- Passes torque from a drive shaft to a plastic belt pulley on an underwater crawler.
- Datum: the shaft's shoulder, with distances measured outward.
- Shaft: 10 across and 14 long, with a 3 × 3 × 12 key whose top stands 6.2 from the axis.
- An M4 screw in the shaft's end pulls a clamping disc against the hub.
- Pulley: bore 20 through a web from 0 to 10.5, then a recess 39 across. Three M4 threads on a 29 circle in the web.
- Peak torque 4.5 N m. Belt load 200 N, centred 3 mm inboard of the shoulder.
- A side plate stands 19 out.
- Wet, silty fresh water. Quantity: 24 a year.

The key decides the material. At 4.5 N m it presses with about 800 N on a flank 1.2 × 9 mm, or 75 MPa. Plastic would crush there, so the pulley needs a metal centre. Stainless 316 takes the pressure and the water.

The hub is turned, reamed to 10 mm and broached for the key. Its 19.95 mm body centres the pulley. A 38 × 4 mm flange sits in the recess and spreads the torque over three M4 screws on the 29 mm circle, about 100 N each.

It is 14.5 mm long on a 14 mm seat. The extra 0.5 mm matters: the clamping disc meets the hub before the shaft's tip, so the screw really pulls the hub against the shoulder.

The model, in build123d:

```python
"""Pulley hub. z runs outward along the shaft, whose shoulder lies at z = 31."""

import math
from dataclasses import dataclass
from build123d import *

DOWN = (0, 0, -1)
FROM_BASE = (Align.CENTER, Align.CENTER, Align.MIN)
CLEARANCE = {3: 3.4, 4: 4.5, 5: 5.5, 6: 6.6, 8: 9}
CAP_NOSE = 29.5
SHAFT_TIP = 45
KEY_W = 3
KEYWAY_TOP = 6.4
HUB_SEAT, HUB_D, HUB_FLANGE, HUB_FLANGE_T, HUB_BOLTS = 10, 20, 38, 4, 29
HUB_START = CAP_NOSE + 1.5
HUB_END = SHAFT_TIP + 0.5


@dataclass(frozen=True)
class Hole:
    """Drilled d across from at, along a direction, to depth at full diameter."""

    at: tuple
    along: tuple
    d: float
    depth: float
    through: bool = True
    tap: float = 0
    pitch: float = 0
    tap_depth: float = 0
    sink: float = 0
    ream: bool = False


def clear(at, along, m, depth):
    return Hole(at, along, CLEARANCE[m], depth)


def round_points(diameter, count, start=0):
    turns = [math.radians(start + 360 * k / count) for k in range(count)]
    return [(diameter / 2 * math.cos(t), diameter / 2 * math.sin(t)) for t in turns]


def half_section(outside, bore=()):
    """The section of a turned piece from its (diameter, z) rows, both in rising z."""
    inside = bore or [(0, outside[0][1]), (0, outside[-1][1])]
    with BuildSketch(Plane.XZ) as section:
        Polygon(*[(d / 2, z) for d, z in [*outside, *inside[::-1]]], align=None)
    return section.sketch


def drill(holes):
    for h in holes:
        rows = [(h.sink, 0), (h.d, (h.sink - h.d) / 2)] if h.sink else [(h.tap, 0), (h.tap, h.tap_depth)] if h.tap else [(h.d, 0)]
        if not (h.tap and h.through):
            rows += [(h.d, h.tap_depth)] * bool(h.tap) + [(h.d, h.depth)]
        point = 0 if h.through else 0.3 * h.d
        with BuildPart(mode=Mode.PRIVATE) as cutter:
            revolve(half_section(rows, [(0, 0), (0, h.depth + point)]), Axis.Z)
        with Locations(Plane(h.at, z_dir=h.along)):
            add(cutter.part, mode=Mode.SUBTRACT)


HUB_OUTSIDE = [(HUB_D - 1, HUB_START), (HUB_D - 0.05, HUB_START + 0.5), (HUB_D - 0.05, HUB_END - HUB_FLANGE_T), (HUB_FLANGE, HUB_END - HUB_FLANGE_T), (HUB_FLANGE, HUB_END - 0.5), (HUB_FLANGE - 1, HUB_END)]
HUB_BORE = [(HUB_SEAT + 0.4, HUB_START), (HUB_SEAT, HUB_START + 0.2), (HUB_SEAT, HUB_END)]
HUB_HOLES = [clear((x, y, HUB_END), DOWN, 4, HUB_FLANGE_T) for x, y in round_points(HUB_BOLTS, 3, 60)]

with BuildPart() as hub:
    revolve(half_section(HUB_OUTSIDE, HUB_BORE), Axis.Z)
    with Locations((KEYWAY_TOP / 2, 0, HUB_START)):
        Box(KEYWAY_TOP, KEY_W, HUB_END - HUB_START, align=FROM_BASE, mode=Mode.SUBTRACT)
    drill(HUB_HOLES)

result = hub.part
```
